The top rail of a rover's canopy is a 30 × 2 mm aluminium tube, 1,025 mm long. Where M8 bolts clamp it to its supports, the thin wall would flatten and the bolt holes weaken it. This piece goes inside and prevents both.

All positions from the rail's front end:
- Bolts, in 9 mm holes: crosswise at 25 and 545 mm, upright at 215 mm.
- The rail rests on a pole at 215 mm. Behind that it stands free.
- An end cap reaches 10 mm into the front end.
- Someone may lean on the rear end with 150 N.
- The piece must slide in from the front by hand.
- Keep the canopy light; the rail needs no help further back than the last bolt.
- 4 a year.

The rail's bore is 26 mm, so a 25.4 mm tube slides in and still backs up the wall after 0.3 mm. A wall of 4.76 mm resists the bolts; solid bar would be heavier for little gain.

The weak section is at the pole, where the upright bolt cuts the top and bottom of the rail. The hand load gives 150 × 810 = 121,500 N mm. The drilled rail alone has a modulus of about 685 mm³, or 177 MPa. With this core it is 1,220 mm³, and the stress falls to 100 MPa.

It starts 12 mm behind the rail's front end, clear of the cap, and is 553 mm long, so it ends 20 mm past the last bolt.

Stock tube is sawn to length, pushed into its rail until it lies 12 mm deep, and drilled together with it in the rail's own jig. Drilled alone against the jig's stop, it would get its holes 12 mm too far back and end up in the cap's way. The three 9 mm holes then match the rail's without measuring.

CAD program (build123d, mm):

```python
"""Rail core."""

from build123d import *

CLEAR = {3: 3.4, 4: 4.5, 5: 5.5, 6: 6.6, 8: 9, 10: 11, 12: 13.5}
TUBE_D = 30
TOP_FRONT = -665
BOW_Y = (-640, -120)  # cross tubes
POLE_Y = -450
CORE_D, CORE_WALL, CORE_FRONT, CORE_REAR = 25.4, 4.76, TOP_FRONT + 12, BOW_Y[1] + 20  # the thick-walled core of each top rail
UP, DOWN = (Align.CENTER, Align.CENTER, Align.MIN), (Align.CENTER, Align.CENTER, Align.MAX)


def frame(origin=(0, 0, 0), z=(0, 0, 1), x=None):
    """A place with its z axis, and its x axis if that matters."""
    return Location(Plane(origin, x_dir=x or ((0, 1, 0) if abs(z[0]) > 0.9 else (1, 0, 0)), z_dir=z))


def drill(places, d, depth):
    with Locations(*places):
        Cylinder(d / 2, depth, align=DOWN, mode=Mode.SUBTRACT)


RAIL_BOLTS = [frame((0, TUBE_D / 2, y - TOP_FRONT), (0, 1, 0)) for y in BOW_Y] + [frame((TUBE_D / 2, 0, POLE_Y - TOP_FRONT), (1, 0, 0))]

with BuildPart() as bar:
    with Locations((0, 0, CORE_FRONT - TOP_FRONT)):
        Cylinder(CORE_D / 2, CORE_REAR - CORE_FRONT, align=UP)
        Cylinder(CORE_D / 2 - CORE_WALL, CORE_REAR - CORE_FRONT, align=UP, mode=Mode.SUBTRACT)
    drill(RAIL_BOLTS, CLEAR[8], TUBE_D)

result = bar.part
```
